Two transistors in a 1 kW RF generator lose up to 125 W each. An impeller in front blows room air of 10 to 35 °C along x, under the deck that carries them. Design that deck as their heat sink, 400 a year. Datum: middle of the deck's front edge, z up, in mm.

- M3 threads: transistors on a 30 x 120 copper block, (113, ±24.5) and (113, ±45.5); board posts at x = 54, 165 and 274, y = ±73.5, and (274, -38.5); shield posts at x = 68 and 197, y = 73.5 and -66.5; thermostat, opening at 85 °C, (101, -73.5) and (125, -73.5).
- Below: four M3 posts, 4.2 thick, tops at z = -8, at x = 36 and 278, y = ±52.5.
- Rear wall at x = 293.5, with an M3 screw at y = 0, z = -4, and a central exhaust window 130 wide from z = -24 to -8.
- Room: x from -0.5, y within ±88.7, floor at z = -31.5.

The thermostat opens at 85 °C and the air may be at 35 °C, so 50 K is available to shed 250 W. That takes a large surface in little height. An extruded section in 6063-T6 gives it: an 8 mm base with 25 fins, each 1.6 mm thick and 21.9 mm deep, running the full 293.5 mm to the rear wall.

Of the 24 gaps, 18 open over their full width into the exhaust window, but in two of these the posts leave only 1.2 mm for the air. The sides of the other 16 give 16 × 2 × 21.9 × 293.5 = 0.21 m². The air must then take up at least 250 / (0.21 × 50) = 24 W/m²K, which is to be tested.

The fins stand at a pitch of 7 mm, which puts every hole in the deck midway between two fins. All of them can be drilled straight through, and the threads use the full 8 mm of the base. The 5.4 mm gaps also let the 4.2 mm posts reach the base. The rear screw has a blind thread 9 mm deep in the middle of the base's end. The sink is black anodised.

CAD program (CadQuery, mm):

```python
"""RF heat sink. The origin is the middle of the front edge of its top."""

import cadquery as cq

T, R = 1.52, 1.6  # sheet and inner bend radius
BEND = T + R
D = 500
REAR = D - T
M3_CLEAR = 3.4
N_JACK = (-185.5, 48)
RF_Y = -129.5
FIN_T, FIN_PITCH, FINS, ROOT_Z, SINK_Z, SINK_X = 1.6, 7, 25, 25, 33, 205
SINK_W = (FINS - 1) * FIN_PITCH + FIN_T
SINK_SCREWS = [(x, RF_Y + s * 7.5 * FIN_PITCH) for x in (241, 483) for s in (-1, 1)]
SINK_END_SCREW = (RF_Y, (ROOT_Z + SINK_Z) / 2)
SHIELD_POSTS = [(x, RF_Y + k * FIN_PITCH) for x in (273, 402) for k in (10.5, -9.5)]
RETURN_SPAN = 5 * FIN_PITCH
RETURN_FEET = [(479, N_JACK[0] + s * RETURN_SPAN / 2) for s in (-1, 1)]
RF_SPACERS = [(x, RF_Y + s * 10.5 * FIN_PITCH) for x in (259, 370, RETURN_FEET[0][0]) for s in (1, -1)] + RETURN_FEET[1:]
FET_X = 318
FET_SPAN = 3 * FIN_PITCH
FETS = [(FET_X, RF_Y + s * 5 * FIN_PITCH) for s in (1, -1)]
FET_SCREWS = [(x, y + s * FET_SPAN / 2) for x, y in FETS for s in (-1, 1)]
PCB_T, PCB_Z = 1.6, 10
DECK = PCB_Z + PCB_T
BAR_Y = 83
BAR_H = 48
BAR_SPINE = 6
CUTOUT_PITCH = 24
BAR_CUTOUT = (221, BAR_Y - BAR_SPINE / 2, DECK + BAR_H)
RF_CUTOUT = (FET_X, RF_Y - 10.5 * FIN_PITCH, SINK_Z)
CUTOUT_SCREWS = [(x + s * CUTOUT_PITCH / 2, y, z) for x, y, z in (RF_CUTOUT, BAR_CUTOUT) for s in (-1, 1)]


def on_sink(points):
    return [(x - SINK_X, y - RF_Y) for x, y, *_ in points]


fins = (
    cq.Workplane("YZ", origin=(0, 0, -(SINK_Z - BEND) / 2))
    .rarray(FIN_PITCH, 1, FINS, 1)
    .rect(FIN_T, SINK_Z - BEND)
    .extrude(REAR - SINK_X)
)
sink = (
    cq.Workplane("YZ", origin=(0, 0, (ROOT_Z - SINK_Z) / 2))
    .rect(SINK_W, SINK_Z - ROOT_Z)
    .extrude(REAR - SINK_X)
    .union(fins)
)

clearance_holes = (
    cq.Workplane("XY")
    .pushPoints(on_sink(SINK_SCREWS))
    .circle(M3_CLEAR / 2)
    .extrude(-SINK_Z)
)
screw_holes = (
    cq.Workplane("XY")
    .pushPoints(on_sink(SHIELD_POSTS + RF_SPACERS + FET_SCREWS + CUTOUT_SCREWS[:2]))
    .circle(1.5)
    .extrude(-SINK_Z)
)
sink = sink.cut(clearance_holes).cut(screw_holes)

rear = cq.Workplane("YZ", origin=(REAR - SINK_X, 0, SINK_END_SCREW[1] - SINK_Z))
end_hole = rear.circle(1.5).extrude(-9, combine=False)
end_pilot = rear.circle(1.25).extrude(-11, combine=False)
sink = sink.cut(end_hole).cut(end_pilot)

result = sink
```
